Under the work table of a desktop mill, this part joins the table plate to its slide. Take the drive screw's axis, at the middle of the plate, as datum: 16 mm rods run parallel at x ±80 and the same height, in bushes of 20 body and 25 flange. The plate, 212 x 150, lies 19 above and has M5 screws on 160 x 100. The nut's bracket hangs on M4 studs at x ±13, 34.5 behind the middle. A fixed barrel 20 across on the screw's axis reaches 8 in from the rear, and the screw passes right through. Work and cut press with 40 N anywhere on the plate; the drive can push with 300 N. The floor is 29 below. End walls are 346 apart, with a 23 mm stop at the rear, at x 40, and 150 of stroke is needed. Chips fall all round. Yearly need: 200.

The plate needs flat support over its whole area, and the bushes need upright seats as far apart as possible. A tray folded from 2 mm stainless 304 gives both: a top of 212 x 150, with flanges 36 deep at front and rear that hold the bushes. At 150 deep it still leaves over 170 of stroke.

Ribs 16 deep along the sides stiffen the top between the flanges. The flanges end 17 below the rods, which leaves 12 above the floor for chips.

Each bush's seat starts 5 from the bend, close enough for folding to distort it. Windows 27 wide through the bend prevent that, and the two seats of each rod are reamed in line after folding, so the slide doesn't bind. Both flanges have a 22 hole on the screw's axis; the rear one clears the barrel. The top takes pressed-in M5 nuts for the plate and studs for the nut's bracket, so nothing stands above it.

The model, in FreeCAD:

```python
"""Table carrier. A tray, open below; the origin is the middle of its top."""

import FreeCAD as App
import Part
from FreeCAD import Vector

T = 2  # stainless sheet
BEND_R = 2  # inside radius
BEND = BEND_R + T  # from an outer face to where the flat begins
CORNER_R = 3.5
CLINCH = {3: (4.2, 6.3, 1.5), 4: (5.4, 7.9, 2), 5: (6.4, 8.7, 2)}  # self-clinching nuts, hardened for stainless sheet: hole, body, height
ROD_D = 16
Y_ROD_PITCH = 160
BUSH_WALL = 2
BUSH_D = ROD_D + 2 * BUSH_WALL
WINDOW_W = 27
WINDOW_H = 5.2
ROD_BEHIND = 19  # from the tray's top face down to the axes of rods and screw
BARREL_D = 20
BARREL_HOLE = BARREL_D + 2
Y_NUT_AT = 20
STUD_BACK = 14.5
STUD_PITCH = 26
TABLE_W = 212
TABLE_D = 150
TABLE_HOLES = [(i * 80, k * 50) for i in (-1, 1) for k in (-1, 1)]
CARRIER_FLANGE = 36
CARRIER_RIB = 16
Y, Z = Vector(0, 1, 0), Vector(0, 0, 1)


def rounded(half, length, bottom, top, r):
    """A block along y, from -half to half in x, with a radius at its two upper long edges."""
    block = Part.makeBox(2 * half, length, top - bottom, Vector(-half, -length / 2, bottom))
    edges = [e for e in block.Edges
             if abs(e.CenterOfMass.z - top) < 1e-4 and abs(abs(e.CenterOfMass.x) - half) < 1e-4]
    return block.makeFillet(r, edges)


def folded(half, flange, length, t=T, r=BEND_R):
    """A sheet along y, folded down at both sides, with its outer faces at x = -half and half."""
    outer = rounded(half, length, -flange, 0, r + t)
    inner = rounded(half - t, length, -flange, -t, r)
    return outer.cut(inner)


def window(x, side):
    """What a window takes out of the bend at the front or back edge: BEND into the flange, WINDOW_H into the web."""
    y = d - WINDOW_H if side > 0 else -d - 1
    return Part.makeBox(WINDOW_W, WINDOW_H + 1, BEND + 1, Vector(x - WINDOW_W / 2, y, -BEND))


def hole(x, y, diameter):
    """A hole through the web."""
    return Part.makeCylinder(diameter / 2, T + 2, Vector(x, y, -T - 1), Z)


w, d = TABLE_W / 2, TABLE_D / 2

carrier = folded(d, CARRIER_FLANGE, 2 * (w - BEND)).rotated(Vector(0, 0, 0), Z, 90)
corners = [e for e in carrier.Edges
           if abs(e.CenterOfMass.z + CARRIER_FLANGE) < 1e-4
           and abs(abs(e.CenterOfMass.x) - (w - BEND)) < 1e-4]
carrier = carrier.makeFillet(CORNER_R, corners)
carrier = carrier.fuse(folded(w, CARRIER_RIB, 2 * (d - BEND))).removeSplitter()

cuts = [window(s * Y_ROD_PITCH / 2, k) for s in (-1, 1) for k in (-1, 1)]
for x, diameter in [(0, BARREL_HOLE), (-Y_ROD_PITCH / 2, BUSH_D), (Y_ROD_PITCH / 2, BUSH_D)]:
    cuts.append(Part.makeCylinder(diameter / 2, TABLE_D + 2, Vector(x, -d - 1, -ROD_BEHIND), Y))
cuts += [hole(x, y, CLINCH[5][0]) for x, y in TABLE_HOLES]
cuts += [hole(s * STUD_PITCH / 2, Y_NUT_AT + STUD_BACK, 4) for s in (-1, 1)]

result = carrier.cut(cuts).removeSplitter()
Part.show(result)
```
